This cover closes a quadcopter's front left arm, clamps its motor and forms the upper hinge pivot. Datum: rotor axis, arm's underside z 0, hinge toward -x.

- Arm: trough 10.6 wide at the pod, widening on its +y side to 11.3 at x -53.5, rim z 12.1, but 10.6 at the hinge and 9.2 round the pod. Screw seats at (-30.7, 0) and (-50, 0), z 8.5. A catch beyond x 8.75 faces down at z 1.7.
- Motor: 8 mm can, axis z 5.1, x -23.7 to -7.7; needs air.
- Bearing insert: 14.9 across, shoulder z 11.4, neck 13.4. It lifts with 0.5 N.
- Body socket: axis (-66, -0.7), bore 5.22, z 12.75 to 16.7. Two 0.8 mm leads, plugs already on, pass along the axis.
- Body's spring nose: 2 mm wide, 45° flanks, tip 3.75 from the hinge axis, z 11.2 to 12.7. It must click at 218° and 98° from +x.

A landing loads the pivot with 55 N sideways. 200,000 a year.

The 55 N on the pivot sets the hinge end. The post stands 4 mm above a 2 mm thick ear, with a fillet at its root. A lip round the heel and two gussets carry the load on into the arm. The post's bore is 2.8 mm for the leads, and a 1 mm slit lets them be laid in sideways, since the plugs won't pass. Two 45° notches in the ear's edge take the spring nose.

Injection-moulded ABS gives all this in one piece. Two saddles bored 7.96 mm press on the 8 mm can near its ends, and six slots above it let air in.

At the pod a round cap holds the insert down by its shoulder. Screws go in at the two seats; beyond the rotor a hook with a 0.45 mm barb snaps under the catch. It has 0.15 mm of room there, so that it latches despite moulding scatter.

CAD program (CadQuery, mm):

```python
"""Front left cover."""

import math
import cadquery as cq

FAIR = "fair"  # marks a point of an outline that lies on a smooth curve
SIDES = (1, -1)
WALL = 1.1
RIB = 1.0
DRAFT = math.tan(math.radians(1))
DEEP_DRAFT = math.tan(math.radians(0.7))
SHUT = math.tan(math.radians(3))  # lean of the faces along which the halves of a mould close
GAP = 0.1
LEAD_IN = 0.35
SCREW_LENGTH, SCREW_PILOT, SCREW_BOSS = 4, 1.1, 3.1
HEADING, FOLD, LENGTH = -38, 120, 66
FLARE, EAR, TOP, STEP, PIVOT, GIRDER = 6.0, 12.6, 13.2, 8, 4.0, 2.4
ARM_HALF, ARM_WALL, TONGUE_WALL = 5.3, 1.0, 1.15
EAR_R, EAR_T = 4.6, 2  # the cover is thicker over the tongue, where it carries the upper post
HINGE_OFFSET = EAR_R - ARM_HALF  # the tongue is flush with the arm's front face
LEDGE_Z = 9.2
CAP_R, CAP_BORE, CAP_MOUTH, CAP_Z = 8.6, 7.55, 6.8, (11.4, 12, 13.9)
SLOT, SLOT_X, SLOT_PITCH, SLOT_Y = (4.1, 2.1), -18.4, 5.7, 2.15
UPPER_POST_D = 5.1
LEAD_BORE = 2.8
HOOK_X = (CAP_BORE, 8.65)
HOOK_END = 1.5
HOOK_Z = (0.3, 1.7)
BARB = 0.5
BARB_ROOM = 0.15  # between barb and catch, so that every hook snaps home; the hook keeps the cap, and with it the bearing insert, down against the rotor's lift
BARB_Z = HOOK_Z[1] - BARB_ROOM
NOTCH = 0.6
PRELOAD = 0.25
NOSE_HALF = 1.0
NOSE_TIP_R = 0.25
SLIT = 1.0
HEEL_LIP = (8, 1.4)
MOTOR_D = 8
MOTOR_L = 16
MOTOR_X = -7.7
MOTOR_Z = 5.1
SADDLE_X = (MOTOR_X - 1.9, SLOT_X - SLOT_PITCH / 2)
MOTOR_SEAT_D = MOTOR_D - 0.04  # arm and cover clamp the can


def polar(r, angle):
    return r * math.cos(math.radians(angle)), r * math.sin(math.radians(angle))


def box(x0, x1, y0, y1):
    return [(x0, y0), (x1, y0), (x1, y1), (x0, y1)]


def outline(points, inset, z):
    """A closed outline at height z. A point is a corner (x, y), a rounded corner (x, y, r) or lies on a curve (x, y, FAIR)."""
    count, spots = len(points), [cq.Vector(p[0], p[1], z) for p in points]
    marks = [p[2] if len(p) > 2 else 0 for p in points]
    turn = math.copysign(1, sum(spots[k - 1].cross(spots[k]).z for k in range(count)))
    corners = []
    for k, spot in enumerate(spots):
        before = (spot - spots[k - 1]).normalized()
        after = (spots[(k + 1) % count] - spot).normalized()
        inward = cq.Vector(0, 0, turn).cross(before + after)
        if marks[k] == FAIR:
            spot = spot + inward.normalized() * inset
        else:
            spot = spot + inward * (inset / (1 + before.dot(after)))
        if marks[k] in (0, FAIR):
            corners.append([spot])
            continue
        half = math.acos(before.dot(after)) / 2
        r = marks[k] - inset * math.copysign(1, turn * before.cross(after).z)
        corners.append([
            spot - before * (r * math.tan(half)),
            spot + (after - before).normalized() * (r * (1 / math.cos(half) - 1)),
            spot + after * (r * math.tan(half)),
        ])
    edges, run = [], [corners[0][-1]]
    for k in [*range(1, count), 0]:
        run.append(corners[k][0])
        if marks[k] != FAIR:
            edges.append(cq.Edge.makeSpline(run) if len(run) > 2 else cq.Edge.makeLine(*run))
            if len(corners[k]) == 3:
                edges.append(cq.Edge.makeThreePointArc(*corners[k]))
            run = [corners[k][-1]]
    return cq.Wire.assembleEdges(edges)


def rise(points, *levels):
    """A ruled loft of an outline through levels (height, inset)."""
    rings = [outline(points, inset, z) for z, inset in sorted(levels)]
    return cq.Workplane(obj=cq.Solid.makeLoft(rings, True))


def pad(points, root, tip, draft=DRAFT):
    """A rib, wall or pocket that has the outline's size at its tip and grows toward its root by the draft."""
    return rise(points, (root, -draft * abs(tip - root)), (tip, 0))


def post(places, d, root, tip, draft=DRAFT):
    """Round bosses or cored holes of diameter d at the tip."""
    height = abs(tip - root)
    cone = cq.Solid.makeCone(d / 2 + draft * height, d / 2, height, cq.Vector(0, 0, root), cq.Vector(0, 0, tip - root))
    return cq.Workplane("XY").pushPoints(places).eachpoint(lambda loc: cone.moved(loc), True)


def turned(profile, at=(0, 0)):
    """A profile (r, z) revolved about an upright axis."""
    return cq.Workplane("XZ", origin=(*at, 0)).polyline(profile).close().revolve(360, (0, 0), (0, 1))


NOTCH_R = EAR_R - NOTCH - NOSE_TIP_R * (math.sqrt(2) - 1)  # how far from the hinge the flanks of a notch meet


def arm_plan(heel_r=EAR_R):
    """Plan of a left arm from the round heel of its tongue to the pod. Only the outside flares into the pod."""
    x, y, back = -LENGTH, HINGE_OFFSET, heel_r - 0.02
    heel = [(x + 4, y + EAR_R), (x + 0.4, y + heel_r), (x - heel_r, y + heel_r, back), (x - heel_r, y - heel_r, back), (x + 0.4, y - heel_r), (x + 4, y - EAR_R)]
    pod = [(-10.4, -ARM_HALF, 4), (-5.4, -6.8), (-5.4, 6.8), (-10.4, ARM_HALF, 4)]
    return [(x + STEP + 4.5, FLARE), (x + STEP + 0.5, y + EAR_R), *(heel if heel_r < EAR_R else heel[2:4]), *pod]


HEEL_R = EAR_R - NOTCH - PRELOAD - GAP / 2  # under its cover the heel stands back from the detent's nose

x, seam, rim = -LENGTH, TOP - WALL, EAR - EAR_T
hook_in, hook_out = HOOK_X
shoulder_z, knee_z, top_z = CAP_Z
hinge = (x, HINGE_OFFSET)
screws = [(MOTOR_X - MOTOR_L - 7, 0), (x + STEP + 8, 0)]
boss_z = seam - 3.6

# Side view of the cover, from the heel to the pod, with the seam below
side_view = [
    (x - 20, rim), (x + STEP + 0.7, rim), (x + STEP + 2.4, seam), (-9.2, seam), (-8.7, LEDGE_Z), (25, LEDGE_Z),
    (25, TOP), (x + STEP + 1.7, TOP), (x + STEP, EAR), (x - 20, EAR),
]
cover = rise(arm_plan(), (MOTOR_Z, 0), (TOP - 0.7, 0), (TOP, 0.9))
cover = cover.intersect(cq.Workplane("XZ").polyline(side_view).close().extrude(100, both=True))

# Pod cap, with the crescent where the arm runs into it
crescent = [polar(8, 158), polar(10.6, 158), (-10.6, 0, FAIR), polar(10.6, 202), polar(8, 202)]
cover = cover.union(pad(crescent, TOP - 0.3, TOP + 0.3, 0.4))
cover = cover.union(turned([(0, LEDGE_Z), (CAP_R - 0.3, LEDGE_Z), (CAP_R, LEDGE_Z + 0.3), (CAP_R - 0.05, knee_z), (CAP_MOUTH + 0.45, top_z), (0, top_z)]))
cover = cover.cut(turned([(0, LEDGE_Z), (CAP_BORE, LEDGE_Z), (CAP_BORE - 0.04, shoulder_z), (CAP_MOUTH, shoulder_z), (CAP_MOUTH, top_z), (0, top_z)]))

# Hook at the outer end
end, root = HOOK_Z[0], LEDGE_Z + 0.5
root_half = HOOK_END + (root - end) * SHUT
hook = (
    cq.Workplane("XZ")
    .polyline([(hook_in, root), (hook_in + 0.1, end), (hook_out - 0.1, end), (hook_out + BARB, BARB_Z - 0.3), (hook_out + BARB, BARB_Z), (hook_out + 0.05, BARB_Z), (hook_out - 0.05, root)])
    .close()
    .extrude(10, both=True)
    .intersect(
        cq.Workplane("YZ")
        .polyline([(HOOK_END, end), (root_half, root), (-root_half, root), (-HOOK_END, end)])
        .close()
        .extrude(20)
    )
)
cover = cover.union(hook)

# Six vent slots over the motor
slots = (
    cq.Workplane("XY", origin=(SLOT_X, 0, seam))
    .rarray(SLOT_PITCH, 2 * SLOT_Y, 3, 2)
    .rect(*SLOT)
    .extrude(2)
    .edges("|Z")
    .fillet(0.8)
)
cover = cover.cut(slots)

# Saddles that clamp the motor, girders that hold the cap down from the nearer screw, and screw bosses
for saddle in SADDLE_X:
    cover = cover.union(pad(box(saddle - RIB / 2, saddle + RIB / 2, -3.3, 3.3), seam + 0.3, MOTOR_Z + 2.6, DEEP_DRAFT))
cover = cover.union(pad(box(SADDLE_X[0], -CAP_BORE - 0.2, -3.3, 3.3), seam + 0.3, LEDGE_Z, 0))
cover = cover.cut(cq.Workplane("YZ", origin=(MOTOR_X - MOTOR_L, 0, MOTOR_Z)).circle(MOTOR_SEAT_D / 2).extrude(MOTOR_L))
edge, girder_w = ARM_HALF - ARM_WALL - GAP, RIB - 0.02
girder_x = (screws[0][0] - 4, 0.35 - CAP_BORE)
for side in SIDES:
    girder = cq.Workplane("XY", origin=(girder_x[0], side * (edge - girder_w / 2), seam - GIRDER)).box(
        girder_x[1] - girder_x[0], girder_w, GIRDER + 0.3, centered=(False, True, False)
    )
    cover = cover.union(girder)
cover = cover.union(post(screws, SCREW_BOSS, seam + 0.3, boss_z))

# Pilot holes for tapping screws, with a lead-in
cover = cover.cut(cq.Workplane("XY", origin=(0, 0, boss_z)).pushPoints(screws).circle(SCREW_PILOT / 2).extrude(SCREW_LENGTH - 0.3))
cover = cover.cut(post(screws, SCREW_PILOT, boss_z, boss_z + 0.25, 0.8))

# Lip round the heel, which stiffens the upper post and hands its load to the arm's wall
lip_l, lip_h = HEEL_LIP
heel = arm_plan(HEEL_R)[2:8]
lip = rise(
    [(x + lip_l + TONGUE_WALL, HINGE_OFFSET + EAR_R), *heel, (x + lip_l + TONGUE_WALL, HINGE_OFFSET - EAR_R)],
    (rim - lip_h, TONGUE_WALL + 0.2), (rim, TONGUE_WALL + GAP),
)
lip_inset = TONGUE_WALL + 0.2 + WALL
lip = lip.cut(rise(
    [(x + 2 * lip_l, HINGE_OFFSET + EAR_R), *heel, (x + 2 * lip_l, HINGE_OFFSET - EAR_R)],
    (rim - lip_h, lip_inset), (rim, lip_inset),
))
cover = cover.union(lip)

# Its two ends run on as gussets under the step and past the screw
start, step = x + lip_l - 0.5, x + STEP
for side in SIDES:
    gusset = (
        cq.Workplane("XZ", origin=(0, HINGE_OFFSET + side * (EAR_R - TONGUE_WALL - 0.2 - WALL / 2), 0))
        .polyline([(start, rim - lip_h + GAP), (step + 8, seam - 1.6), (step + 15, seam - 0.6), (step + 15, seam + 0.3), (step + 2.4, seam + 0.3), (step + 0.7, rim + 0.3), (start, rim + 0.3)])
        .close()
        .extrude(WALL / 2, both=True)
    )
    cover = cover.union(gusset)

# Hollow upper hinge post, slit so that plugged leads can be laid into it
r, tip = UPPER_POST_D / 2, EAR + PIVOT
hinge_post = turned(
    [(0, EAR - 0.5), (r + 0.5, EAR - 0.5), (r + 0.5, EAR), (r + (PIVOT - LEAD_IN) * DEEP_DRAFT, EAR), (r, tip - LEAD_IN), (r - LEAD_IN, tip), (0, tip)],
    at=hinge,
)
hinge_post = hinge_post.edges(cq.selectors.RadiusNthSelector(-2)).fillet(0.3)
cover = cover.union(hinge_post)
cover = cover.cut(post([hinge], LEAD_BORE, tip, rim, DEEP_DRAFT))
cover = cover.cut(cq.Workplane("XY", origin=(*hinge, rim - lip_h)).circle(LEAD_BORE / 2).extrude(lip_h))
slit = box(x - SLIT / 2, x + SLIT / 2, HINGE_OFFSET - 6, HINGE_OFFSET)
cover = cover.cut(pad(slit, tip, rim))
cover = cover.cut(pad(slit, rim - lip_h, rim))

# Detent notches for the open and the folded arm
notch = (
    cq.Workplane("XY", origin=(0, 0, rim))
    .polyline([(-EAR_R - 1, -NOSE_HALF), (-NOTCH_R - NOSE_HALF, -NOSE_HALF), (-NOTCH_R, 0), (-NOTCH_R - NOSE_HALF, NOSE_HALF), (-EAR_R - 1, NOSE_HALF)])
    .close()
    .extrude(EAR_T)
    .edges("|Z and >X")
    .fillet(NOSE_TIP_R)
)
for turn in (0, FOLD):
    cover = cover.cut(notch.rotate((0, 0, 0), (0, 0, 1), -HEADING - turn).translate((*hinge, 0)))

result = cover
```
